- Shows whose pipette this is. It lies behind a clear pane in the front of the handle.
- Its pocket is curved: the floor has a radius of 10.17 mm at the lower end and widens by 0.015 mm per mm upward.
- Between floor and pane there is 0.25 mm.
- The pane's end ledges stand 15.74 mm apart, and the cover's opening is 7.8 mm wide.
- An opening in the floor, 5.3 mm wide and 4.4 mm high, lies behind the tag.
- The pane takes the ethanol wipes and all handling; the tag sees only room air and the hand's warmth.
- It is laid in before the pane and cover go on.
- We need 50,000 a year.

Nothing loads this piece, and the pane shields it from wiping, so printed card is enough. A steel-rule die cuts it as a plain rectangle, which needs no moulding tool. It is then curved to the handle.

- **Thickness:** 0.25 mm, which fills the gap between floor and pane. Thicker card would lift the pane.
- **Length:** 15.5 mm, which leaves 0.12 mm to the ledge at each end. The ledges therefore keep the tag from sliding up or down.
- **Width:** 40° of arc, or about 7.2 mm of card. More than 0.3 mm stays free on each side, so the cover's opening passes over the tag without catching it.
- **Outline:** no holes or tabs, because the pocket already locates it. The card simply spans the opening in the floor.

The part in CadQuery (millimetres):

```python
"""Name tag."""

import math
import cadquery as cq

HANDLE_R = 11.2
TAPER = 0.015
COVER_T = 1.1
TAG_Z = (4.5, 20.8)
TAG_T = 0.25
TAG_R, TAG_L, TAG_ARC = HANDLE_R + TAPER * TAG_Z[0] - COVER_T, TAG_Z[1] - TAG_Z[0] - 0.8, 40


def polar(r, angle):
    return r * math.cos(math.radians(angle)), r * math.sin(math.radians(angle))


def sector(r0, r1, a0, a1):
    mid = (a0 + a1) / 2
    return (
        cq.Workplane("XY")
        .moveTo(*polar(r0, a0))
        .threePointArc(polar(r0, mid), polar(r0, a1))
        .lineTo(*polar(r1, a1))
        .threePointArc(polar(r1, mid), polar(r1, a0))
        .close()
    )


tag = sector(TAG_R, TAG_R + TAG_T, -90 - TAG_ARC / 2, -90 + TAG_ARC / 2).extrude(TAG_L)

result = tag
```
